Design the removable cover over the drive electronics of a robot joint. It keeps out dust and splashes to IP54, and people may brush against it. Heights are along the joint's axis, from the point where the side port's axis crosses it. The housing is Ø152, and its rim is a plane that rises by 15° toward the port and crosses the axis at 67 mm. A foam gasket on the rim, 5 mm wide and 3 mm thick, should be squeezed to 2 mm. Four M4 standoffs on Ø130, at 45° to the port, end at 95.1 mm. The cover may rise to 115 mm. Each arm has two, so 1200 are needed a year.

At 1200 a year a simple mould pays, and PC-ABS V0 is tough and flame-retardant over live electronics.

The side drafts by 2° and is 2.5 mm thick. It starts just inside the housing's skin at the rim's lowest point. The lower edge is cut parallel to the slanted rim, 2 mm above it, so it sinks 1 mm into the foam all round. The narrow edge needs less force for that than a wide flange would.

The top lies at 102 mm and is 3.3 mm thick, because grooves 1.5 mm deep run across it and over its 6 mm rounded edge; 1.8 mm remains under them.

Four bosses reach down to the standoffs at 95.1 mm. They stop the cap there, so the screws can't crush the gasket further. The M4 heads are countersunk in round recesses, out of the way of sleeves.

CAD program (CadQuery, mm):

```python
"""Large cap."""

from math import cos, radians, sin, tan
import cadquery as cq

CLEARANCE = {2.5: 2.9, 3: 3.4, 4: 4.5, 5: 5.5, 6: 6.6}
SUNK_HEAD, SUNK = 2.24, 0.1  # ISO 10642: head diameter over thread diameter, and how far it lies under its face
RIM_SLANT = 15
GASKET_GAP = 2
CAP_WALL, RIBBED_WALL, CAP_DRAFT, GROOVE_DEPTH = 2.5, 3.3, 2, 1.5

barrel_d = 152
top = 102  # to the top of the cap
rim = 67  # to the middle of the slanted rim
cap_round = 6
pitch, width, count = 9.6, 4.5, 7  # grooves in the cap: pitch, width, number to each side
post_circle = 130
post_m = 4
z_cap_boss = 95.1
GROOVE_FIELD = {2: 54, 1: 48, 0: 41, -1: 29}
GROOVE_SHORT = ((4, 5), 36)

cap_foot = rim - barrel_d / 2 * tan(radians(RIM_SLANT))
cap_seat = top - GROOVE_DEPTH  # height of the seat for the heads of the cap's screws


def cap_radius(z):
    """The cap's drafted side meets the barrel at the rim's lowest point."""
    return barrel_d / 2 - 0.3 - (z - cap_foot) * tan(radians(CAP_DRAFT))


def cap_blank(drop=0, spare=0):
    """The outside of a cap, run on past the rim. With drop, and a little spare on its side, it is the floor of the grooves."""
    low = cap_foot - 2
    return (
        cq.Workplane("XY", origin=(0, 0, low))
        .circle(cap_radius(low) + spare)
        .extrude(top - drop - low, taper=CAP_DRAFT)
        .faces(">Z").edges().fillet(cap_round)
    )


# the inside of the cap, less its screw bosses; it runs on past the rim
low, ceiling = cap_foot - 5, top - RIBBED_WALL
bosses = (
    cq.Workplane("XY", origin=(0, 0, z_cap_boss))
    .polarArray(post_circle / 2 + 6, 45, 360, 4)
    .slot2D(12 + post_m + 7, post_m + 7)
    .extrude(top - z_cap_boss, taper=-8)
)
cap_room = (
    cq.Workplane("XY", origin=(0, 0, low))
    .circle(cap_radius(low) - CAP_WALL)
    .extrude(ceiling - low, taper=CAP_DRAFT)
    .faces(">Z").edges().fillet(cap_round - CAP_WALL)
    .cut(bosses)
)

# the grooves follow the rounded edge, and run out at its foot
short, reach = GROOVE_SHORT
slots = cq.Workplane("XY", origin=(0, 0, top - cap_round - GROOVE_DEPTH))
for k in range(-count, count + 1):
    if k in GROOVE_FIELD:
        spans = [(GROOVE_FIELD[k], top), (-top, -GROOVE_FIELD[k])]
    elif abs(k) in short:
        spans = [(-reach, reach)]
    else:
        spans = [(-top, top)]
    for start, end in spans:
        slots = slots.pushPoints([(k * pitch, (start + end) / 2)]).slot2D(end - start, width - 1, 90)
grooves = slots.extrude(cap_round + GROOVE_DEPTH + 0.5, taper=-4).cut(cap_blank(GROOVE_DEPTH, 0.2))

# the screws lie in round recesses
seat = cq.Workplane("XY", origin=(0, 0, cap_seat))
recesses = (
    seat.polarArray(post_circle / 2, 45, 360, 4)
    .circle(SUNK_HEAD * post_m / 2 + 0.6)
    .extrude(top - cap_seat + 0.5, taper=-5)
)

slant = radians(RIM_SLANT)
rim_plane = cq.Plane(origin=(0, 0, rim), xDir=(cos(slant), 0, sin(slant)), normal=(-sin(slant), 0, cos(slant)))
above_rim = cq.Workplane(rim_plane).workplane(offset=GASKET_GAP).rect(250, 250).extrude(100)

result = (
    cap_blank()
    .cut(grooves)
    .cut(recesses)
    .cut(cap_room)
    .intersect(above_rim)
    .copyWorkplane(cq.Workplane("XY", origin=(0, 0, cap_seat)))
    .polarArray(post_circle / 2, 45, 360, 4)
    .cskHole(CLEARANCE[post_m], SUNK_HEAD * post_m + 2 * SUNK, 90, depth=cap_seat - z_cap_boss)
)
```
